A servo moves each of a drone's three control surfaces through a pushrod, and the surface needs a lever for the rod to pull on. Measured from the hinge line, the surface is a hollow wedge with a 5 mm nose radius, a flat underside 5 mm below, a top that closes on it at 14° and a 0.6 mm skin; the servo's arm has a 15 mm radius and hangs from an axis 48 mm ahead of the hinge line, level with it. The rod has at either end a fork with a 2.2 mm slot and an M2 bolt; fork and nut reach 17.6 mm along the rod. A 2.95 mm hinge rod runs along the hinge line, and inside the wedge a 4 mm rib stands beside the lever, 0.15 mm from its side. On the two ailerons a fairing covers the front of the pushrod: its floor lies 19 mm below the hinge line and ends 30 mm ahead of it. At the servo's 0.8 N m peak the rod pushes or pulls with 53 N at neutral and 59 N at full throw, 25° each way, outdoors and in light rain; make 180 a year, and allow for a smaller throw to be set.

The fork's slot sets the thickness: 2 mm leaves 0.2 mm of play. Phenolic laminate is stiff at that thickness and does not rust, and a laser cuts the outline. The two holes are drilled, because they are bearings.

The first hole lies 15 mm straight below the hinge line. That equals the servo's arm, so arm, rod and lever form a parallelogram and the surface turns as the servo does. A second hole at 18.5 mm cuts the throw to about four fifths, 20° instead of 25°. The ailerons' fairing sets its place. A hole at 22 mm would give two thirds, but the rod would then drop 7 mm in 48, and the nut behind its front fork would dip to 19.8 mm below the hinge line, 0.8 mm into the fairing's floor. From 18.5 mm the rod drops only 3.5 mm; the nut reaches 18.6 mm at neutral, where it hangs lowest, and clears the floor by 0.4 mm.

Both are 2.05 mm for the M2 bolt. The 59 N load presses on 2 × 2 mm, or 15 MPa.

The foot is 18 mm long. It passes through the lower skin and follows the wedge up to the inside of the upper one, so adhesive holds it at both, and to the rib over about 100 mm² of its side. The blade widens from a 3 mm radius at its tip to that foot, where bending is greatest.

The part in build123d (millimetres):

```python
"""Horn, drawn flat: the hinge line passes through the origin, x points aft and y up."""

import math
from build123d import *

GLUE = 0.15  # bond line
LAMINATE = 2  # thickness of the sheet
ALL = (-2000, 2000)
SKIN = 0.6
FIT = SKIN + GLUE
WEDGE = 14
NOSE_R = 5
LEVER = 15
HORN_FOOT, HORN_EYE, HORN_HOLE, HORN_LEVERS = (3, 21), 3, 2.05, (LEVER, 18.5)  # the outer hole gives a smaller throw; any lower, the rod's nut nears the fairing
ALONG_X = Rot(0, 90, 0)
ALONG_Y = Rot(-90, 0, 0)


def boss(d, x, y, z, mode=Mode.ADD):
    """A cylinder along the axis that is given as a pair of limits."""
    axis = [isinstance(v, tuple) for v in (x, y, z)].index(True)
    low, high = (x, y, z)[axis]
    middle = [(low + high) / 2 if k == axis else v for k, v in enumerate((x, y, z))]
    with Locations(Pos(*middle) * (ALONG_X, ALONG_Y, Location())[axis]):
        Cylinder(d / 2, abs(high - low), mode=mode)


def bore(d, x, y, z):
    boss(d, x, y, z, Mode.SUBTRACT)


def wedge_roof(y):
    """Height of the foot's top, a bond line below the upper skin; y is the distance aft of the hinge line, along the part's x."""
    return (NOSE_R - FIT - y * math.sin(math.radians(WEDGE))) / math.cos(math.radians(WEDGE))


def horn_face():
    front, back = HORN_FOOT
    with BuildSketch() as horn:
        with BuildLine():
            eye = CenterArc((0, -HORN_LEVERS[1]), HORN_EYE, 180, 135)
            Polyline(eye @ 1, (back, -NOSE_R - 0.5), (back, wedge_roof(back)), (front, wedge_roof(front)), (front, -NOSE_R - 0.5), (-HORN_EYE, 1.5 - LEVER), eye @ 0)
        make_face()
    return horn.sketch


with BuildPart() as horn:
    extrude(horn_face(), LAMINATE / 2, both=True)
    for lever in HORN_LEVERS:
        bore(HORN_HOLE, 0, -lever, ALL)

result = horn.part
```
